Need a post that joins a screw rail to the vibrator below it and moves both as one.

x from the case's left end, y from the rail's centreline, z from the bench. The vibrator's top is z = 99, with M4 threads at x = 112 and 143, y = -3.15, usable depth 8. The rail's underside is z = 183 and its front face y = -4.65. M3 screws come through the rail from behind at x = 72 and 81, z = 188.5. The rail weighs about 0.3 kg and its centre is at x = 153.

It all swings ±0.15 mm at 100 Hz, 15 degrees from level, so every gram counts for the vibrator's tuning. Stay to the right of x = 67. At x = 85 to 93 the post passes a slot from y = -12.6 to 7. Beyond x = 93 a tray lies overhead, its underside at z = 179 there and falling 0.43 mm per mm. 400 a year.

At 100 Hz and 0.15 mm the acceleration is about 59 m/s², so the rail pushes with some 18 N. Stress is tiny; stiffness and low mass matter, which suggests aluminium.

The tray forces the shape. A neck at the left end, 23 mm wide at the top, carries the rail, and leans out into a 20 mm high foot that reaches both vibrator threads. Large radii join them. At 15 mm thick, the post passes the slot with about 2 mm to spare on each side.

At the top a ledge at z = 183 sets the rail's height, and an ear 6 mm thick sets its line. The ear has the M3 threads, 12 turns long.

The foot screws sit in 8 mm counterbores on 9 mm of metal, so M4 x 16 screws reach 7 mm into the vibrator. Foot, ledge and ear are milled in one set-up, so the rail comes out parallel to the vibrator. The post is anodised.

The model, in CadQuery:

```python
"""Rail post."""

import cadquery as cq

WORK_D = 3
CLOSE_M4 = 4.3  # ISO 273, fine
FOOT_H = 30
BOTTOM = FOOT_H
BASE_T = 4
DECK = BOTTOM + BASE_T
RAIL_TOP = 205
RAIL_T = 3
RAIL_H = 22
RAIL_SLOT = WORK_D + 0.3
RAIL_SIDE = RAIL_SLOT / 2 + RAIL_T
BOLT_Z = RAIL_TOP - 16.5
POST_BOLT_X = (72, 81)
CARRIER_BAR = 10
POST_T, POST_EAR, POST_X, POST_NECK, POST_FOOT, POST_SEAT = 15, 6, (68, 150), (91, 101), 20, 9
POST_Y = -RAIL_SIDE - POST_EAR
VIBRATOR_H = 65
VIBRATOR_TOP = DECK + VIBRATOR_H
CARRIER_SCREWS = [(x, POST_Y + POST_T / 2) for x in (112, 143)]

POST_LEDGE, POST_TOP, POST_STEP = RAIL_TOP - RAIL_H, BOLT_Z + CARRIER_BAR / 2, VIBRATOR_TOP + POST_FOOT

side = [
    (POST_X[0], VIBRATOR_TOP),
    (POST_X[1], VIBRATOR_TOP),
    (POST_X[1], POST_STEP),
    (POST_NECK[1], POST_STEP),
    (POST_NECK[0], POST_LEDGE - 10),
    (POST_NECK[0], POST_TOP),
    (POST_X[0], POST_TOP),
]
front = cq.Workplane("XZ", origin=(0, POST_Y, 0))
post = front.polyline(side).close().extrude(-POST_T)
for (x, z), radius in ((side[3], 7), (side[4], 20)):
    post = post.edges(cq.selectors.NearestToPointSelector((x, POST_Y + POST_T / 2, z))).fillet(radius)

# the rail stands on the ledge, against the ear
rail_space = cq.Workplane(origin=(POST_X[0], -RAIL_SIDE, POST_LEDGE)).box(
    POST_X[1] - POST_X[0], POST_T - POST_EAR, POST_TOP - POST_LEDGE, centered=False
)
bolt_holes = (
    cq.Workplane("XZ", origin=(0, POST_Y, 0))
    .pushPoints([(x, BOLT_Z) for x in POST_BOLT_X])
    .circle(3 / 2)
    .extrude(-POST_EAR)
)
post = post.cut(rail_space).cut(bolt_holes)

result = (
    post.copyWorkplane(cq.Workplane("XY", origin=(0, 0, POST_STEP)))
    .pushPoints(CARRIER_SCREWS)
    .cboreHole(CLOSE_M4, 8, POST_FOOT - POST_SEAT)
)
```
